We need the toothed wheel that drives a washing robot's track, 100 a year.

The belt is 80 mm wide and 1,536 mm long, with ISO 13050 H8M teeth, 8 mm pitch and 3.4 mm high. It runs over two equal wheels 560 mm apart.

Take the belt's mid-plane as datum, outboard positive. The wheel sits on a steel hub: a 70 mm flange whose face is at −18, and a 36 mm spigot from there to +4. The flange has four 6.6 mm holes on radius 27, at 45 degrees to the keyway. A 50 mm bearing housing reaches in from inboard as far as −26.5. A 24 mm sleeve continues from the spigot to +14.2, where a 27 mm cap closes it; the cap must not press on the wheel.

Torque is 15 N·m, 30 at peak. The belt pulls with up to 1.3 kN. Everything runs wet, between 5 and 70 °C.

Belt length and wheel distance settle the teeth: (1,536 − 2 × 560) / 8 = 52. The wheel is 131 mm over its tips and as wide as the belt. Its grooves are 5.5 mm wide and 3.6 mm deep, which leaves 0.2 mm under each tooth.

Acetal doesn't rust and machines quickly, so the wheel is turned from both sides and its teeth and pockets are then milled.

The inboard recess is 22 mm deep and at least 110 mm across, so flange and housing fit inside and the hub sits under the belt. The spigot's seat is bored 0.08 mm under size for a press fit. That grips only up to about 45 °C: by 70 °C acetal outgrows the steel by 0.17 mm, which leaves 0.09 mm of play, and the flange's screws alone hold the wheel. The outboard floor lies at +14, 0.2 mm short of the cap.

The flange's four screws share the torque: 30 N·m at 27 mm is 278 N each. On a hot wheel the belt's pull adds 1,300 / 4 = 325 N, which makes 603 N at worst. That is much for threads cut straight in plastic, so the holes are threaded M10 for metal inserts. These are 14 mm long and press on the acetal with about 4 N/mm², which it bears. They lie in four 20 mm spokes; the pockets between them leave an 8 mm floor.

The part in build123d (millimetres):

```python
"""Drive wheel."""

import math
from functools import cache
from build123d import *

LEAD = 0.5  # lead-in chamfer of the spigot's bore
BELT_PITCH, BELT_W, WHEEL_TEETH = 8, 80, 52
BELT_LAND = 0.69
PITCH_R = WHEEL_TEETH * BELT_PITCH / (2 * math.pi)
WHEEL_R = PITCH_R - BELT_LAND
WHEEL_BLANK = 140
GROOVE_D, GROOVE_DEPTH, TIP_R = 5.5, 3.6, 0.6
GROOVE_R = WHEEL_R - GROOVE_DEPTH + GROOVE_D / 2
DISH_MOUTH_R, DISH_FLOOR_R, DISH_Z, DISH_LIP, DISH_BLEND = 56, 45, 14, 2, 6
BACK_MOUTH_R = 57
BACK_FLOOR_R = 55
HUB_Z = -18  # the hub's flange bears here, and its spigot reaches past the belt's middle
HUB_BOLT_R, HUB_BOLT_DEPTH = 27, 20
INSERT_D = 10
HUB_SPIGOT_D = 36
HUB_SPIGOT = 22
HUB_PRESS = 0.08
POCKET_RADII = (24, 54)
POCKET_CORNER = 8.5
POCKET_Z = 6
SPOKES = 4
DRIVE_SPOKE = 20
CAP_SLEEVE_D = 24
SPACER_PLAY = 0.5


def ring(radius, count, start=45):
    return [(radius * math.cos(a), radius * math.sin(a)) for a in (math.radians(start + 360 * k / count) for k in range(count))]


def holes(d, reach, places):
    """Holes along the z of each place, reach deep both ways."""
    with Locations(*places):
        Cylinder(d / 2, 2 * reach, mode=Mode.SUBTRACT)


def outline(corners, plane=Plane.XY):
    """A polygon; a corner's third number rounds it."""
    with BuildSketch(plane) as sketch:
        Polygon(*[c[:2] for c in corners], align=None)
        for u, v, radius in (c for c in corners if len(c) > 2):
            fillet(sketch.vertices().sort_by_distance((u, v, 0))[0], radius)
    return sketch.sketch


def half_section(points):
    """The section of a turned piece, from (radius, z)."""
    return outline(points, Plane.XZ)


def wheel_section(bore):
    """The section of a wheel's blank round its bore, which is given from the inboard end."""
    w = BELT_W / 2
    return [*bore, (DISH_FLOOR_R, DISH_Z, DISH_BLEND), (DISH_MOUTH_R, w, DISH_LIP), (WHEEL_BLANK / 2, w), (WHEEL_BLANK / 2, -w), (BACK_MOUTH_R, -w), (BACK_FLOOR_R, bore[0][1])]


def seat(d, z, depth, through):
    """A bore of diameter d that opens at z with a lead-in, and steps down to through after depth."""
    lead = math.copysign(LEAD, depth)
    return [(d / 2 + LEAD, z), (d / 2, z + lead), (d / 2, z + depth), (through / 2, z + depth)]


DRIVE_WHEEL = wheel_section([*seat(HUB_SPIGOT_D - HUB_PRESS, HUB_Z, HUB_SPIGOT + 0.5, CAP_SLEEVE_D + SPACER_PLAY), ((CAP_SLEEVE_D + SPACER_PLAY) / 2, DISH_Z)])


@cache
def wheel_teeth():
    with BuildSketch() as teeth:
        Circle(WHEEL_R)
        with PolarLocations(GROOVE_R, WHEEL_TEETH):
            Circle(GROOVE_D / 2, mode=Mode.SUBTRACT)
        fillet([v for v in teeth.vertices() if Vector(v).length > GROOVE_R], TIP_R)
    return teeth.sketch


@cache
def wheel_pockets(spoke):
    """Between the spokes, which lie under the hub's screws."""
    with BuildSketch(Plane.XY.offset(POCKET_Z)) as pockets:
        Circle(POCKET_RADII[1])
        Circle(POCKET_RADII[0], mode=Mode.SUBTRACT)
        with PolarLocations(POCKET_RADII[1] / 2, SPOKES, 180 / SPOKES):
            Rectangle(POCKET_RADII[1] + 2, spoke, mode=Mode.SUBTRACT)
        fillet(pockets.vertices(), POCKET_CORNER)
    return pockets.sketch


def toothed_wheel(section, spoke):
    with BuildPart() as wheel:
        revolve(half_section(section), Axis.Z)
        extrude(wheel_teeth(), amount=BELT_W, both=True, mode=Mode.INTERSECT)
        extrude(wheel_pockets(spoke), amount=BELT_W, dir=(0, 0, -1), mode=Mode.SUBTRACT)
    return wheel.part


@cache
def make_drive_wheel():
    with BuildPart() as wheel:
        add(toothed_wheel(DRIVE_WHEEL, DRIVE_SPOKE))
        holes(INSERT_D, HUB_BOLT_DEPTH, [(u, v, HUB_Z) for u, v in ring(HUB_BOLT_R, 4)])
    return wheel.part


result = make_drive_wheel()
```
